A servo motor turns a robot's base through this gear. All depths are measured down from the motor's mounting face.

- Motor shaft: 22 mm diameter, 57 long, with a 6 × 6 key, 28 long, that stops 13 mm short of the shaft's end, and an M8 thread 24 deep in that end. The motor's pilot reaches to 6 mm.
- Wheel to drive: module 2, 90 teeth, 112 mm from the shaft's axis, teeth from 123 to 143 mm. The ratio is 22:90.
- A needle bearing for a 50 mm journal sits at 72 to 97 mm, and a 50 mm lip seal at 6.5 to 14.5 mm. Both are already in place when motor and gear are lowered in together.
- Another part's face lies at 145 mm.
- Torque: 15 N m continuous, 38 N m peak, both directions, in grease.
- 200 a year.

The wheel lies far below the end of the motor's shaft, so the gear needs a long hub, and that hub can serve as the journal for both bearing and seal. It is 50 mm across and the whole piece 135.5 mm long. The 22 teeth have a tip diameter of 48 mm, so they pass through the seal and the bearing on the way in.

At peak the tooth force is 38 / 0.022 = 1.7 kN, about 130 MPa at the root over the wheel's 20 mm width. 16MnCr5, case-hardened, carries that and gives a hard journal. Bore and hub are ground in one holding, so they run true to each other.

The teeth are 22 mm wide, to cover the wheel with some error in height. Behind them a 36 mm neck lets the hob run out; a groove in the bore does the same for the tool that slots the keyway. A broach cannot pass, as the bore narrows to 9 mm below the shaft. The keyway is 6.07 mm wide and slides over the key. An M8 screw, its head sunk in the toothed end, clamps the gear against the shaft's end.

That clamping alone is too weak for the peak. Tightened to 25 N m, the screw presses with about 17 kN, which holds 0.12 × 17 kN × 7.7 mm = 16 N m by friction, not 38. Beyond that the gear would knock to and fro in the key's play and work the screw loose. So the bore is also bonded to the shaft with retaining compound: over 2700 mm², at 5 MPa, it holds about 150 N m. The compound goes on the clean, dry shaft before the screw is tightened, and cures before the motor runs. After that the two don't come apart easily, so motor and gear are kept as one spare.

CAD program (CadQuery, mm):

```python
"""J1 pinion. Its long hub runs in the needle bearing and the lip seal; the neck lets the hob run out, the inner groove the slotting tool.

z = 0 is the toothed end, 143.5 mm below the motor's mounting face, and z points up to the motor. J1_MOTOR_Z and J1_PINION_Z are heights above the robot's floor."""

import math
import cadquery as cq

LEAD = 0.8  # lead-in chamfer of bores and spigots
J1_MOTOR_Z = 530
MEDIUM_SHAFT, MEDIUM_SHAFT_L = 22, 57
MEDIUM_KEY = (6, 6, 28, 13)
J1_PINION_MODULE, J1_PINION_TEETH, J1_PINION_WIDTH = 2, 22, 22
BACKLASH = 0.1
MOTOR_SEAL = (50, 72, 8)
J1_PINION_Z = 386.5
J1_PINION_L = 135.5
J1_PINION_NECK = (36, 20)
J1_KEY_PLAY = 0.07  # the pinion's keyway is DIN 6885 D10: it slides over the motor's key; the end screw clamps the pinion, and retaining compound bonds its bore to the shaft, against knocking in this play


def polar(r, angle):
    return r * math.cos(math.radians(angle)), r * math.sin(math.radians(angle))


def tooth_flank(module, teeth):
    """One flank of an involute tooth, from root to tip: radius, and angle from the tooth's middle."""
    pitch, rake = module * teeth / 2, math.radians(20)
    base, root = pitch * math.cos(rake), pitch - 1.25 * module

    def half(r):
        slope = math.acos(min(base / r, 1))
        return math.degrees((math.pi * module / 2 - BACKLASH) / (2 * pitch) + math.tan(rake) - rake - math.tan(slope) + slope)

    low = root + 0.3 * module
    return [(root, half(low) + math.degrees(0.25 * module / root)), *[(r, half(r)) for r in (low + (pitch + module - low) * k / 4 for k in range(5))]]


def tooth_gaps(body, module, teeth, width, z):
    """Cuts the gaps of a spur gear whose face begins at z; a tooth stands on +x."""
    flank, step = tooth_flank(module, teeth), 360 / teeth
    over = (flank[-1][0] + 1, flank[-1][1] - 1 / teeth)
    up, down = [polar(r, a) for r, a in [*flank, over]], [polar(r, step - a) for r, a in [*flank, over]]
    gap = (
        cq.Workplane("XY", origin=(0, 0, z - 0.01))
        .moveTo(*up[0])
        .lineTo(*up[1])
        .spline(up[2:-1], includeCurrent=True)
        .lineTo(*up[-1])
        .lineTo(*down[-1])
        .lineTo(*down[-2])
        .spline(down[-3:0:-1], includeCurrent=True)
        .lineTo(*down[0])
        .close()
        .extrude(width + 0.02)
    )
    for k in range(teeth):
        body = body.cut(gap.rotate((0, 0, 0), (0, 0, 1), k * step))
    return body


def tip_radius(module, teeth):
    return module * (teeth + 2) / 2


def keyway(bore, key, play=0):
    """Width of a hub's keyway, and how far it reaches from the axis."""
    return key[0] + play, bore / 2 + key[1] * 0.4 + 0.4


J1_SHAFT_END = J1_MOTOR_Z - MEDIUM_SHAFT_L - J1_PINION_Z  # where the motor's shaft bottoms in the pinion
J1_PINION_SCREW_SEAT = 8.5

tip, hub, bore = tip_radius(J1_PINION_MODULE, J1_PINION_TEETH), MOTOR_SEAL[0] / 2, MEDIUM_SHAFT / 2
neck_top = J1_PINION_WIDTH + J1_PINION_NECK[1]
J1_PINION_OUTLINE = [
    # outside, from the low end up
    (tip - 0.5, 0),
    (tip, 0.5),
    (tip, J1_PINION_WIDTH),
    (J1_PINION_NECK[0] / 2, J1_PINION_WIDTH),
    (J1_PINION_NECK[0] / 2, neck_top),
    (tip, neck_top),
    (hub, neck_top + 3),
    (hub, J1_PINION_L - LEAD),
    (hub - LEAD, J1_PINION_L),
    # inside, from the top down
    (bore + LEAD, J1_PINION_L),
    (bore, J1_PINION_L - LEAD),
    (bore, J1_SHAFT_END + 11),
    (29 / 2, J1_SHAFT_END + 11),
    (29 / 2, J1_SHAFT_END + 6),
    (bore, J1_SHAFT_END + 6),
    (bore, J1_SHAFT_END),
    (4.5, J1_SHAFT_END),
    (4.5, J1_PINION_SCREW_SEAT),
    (7, J1_PINION_SCREW_SEAT),
    (7, 0),
]

pinion = cq.Workplane("XZ").polyline(J1_PINION_OUTLINE).close().revolve(360, (0, 0), (0, 1))
pinion = tooth_gaps(pinion, J1_PINION_MODULE, J1_PINION_TEETH, J1_PINION_WIDTH, 0)

width, reach = keyway(MEDIUM_SHAFT, MEDIUM_KEY, J1_KEY_PLAY)
key_z = J1_SHAFT_END + 10
pinion = pinion.cut(
    cq.Workplane("XY", origin=(0, 0, key_z)).box(reach, width, J1_PINION_L - key_z, centered=(False, True, False))
)

result = pinion
```
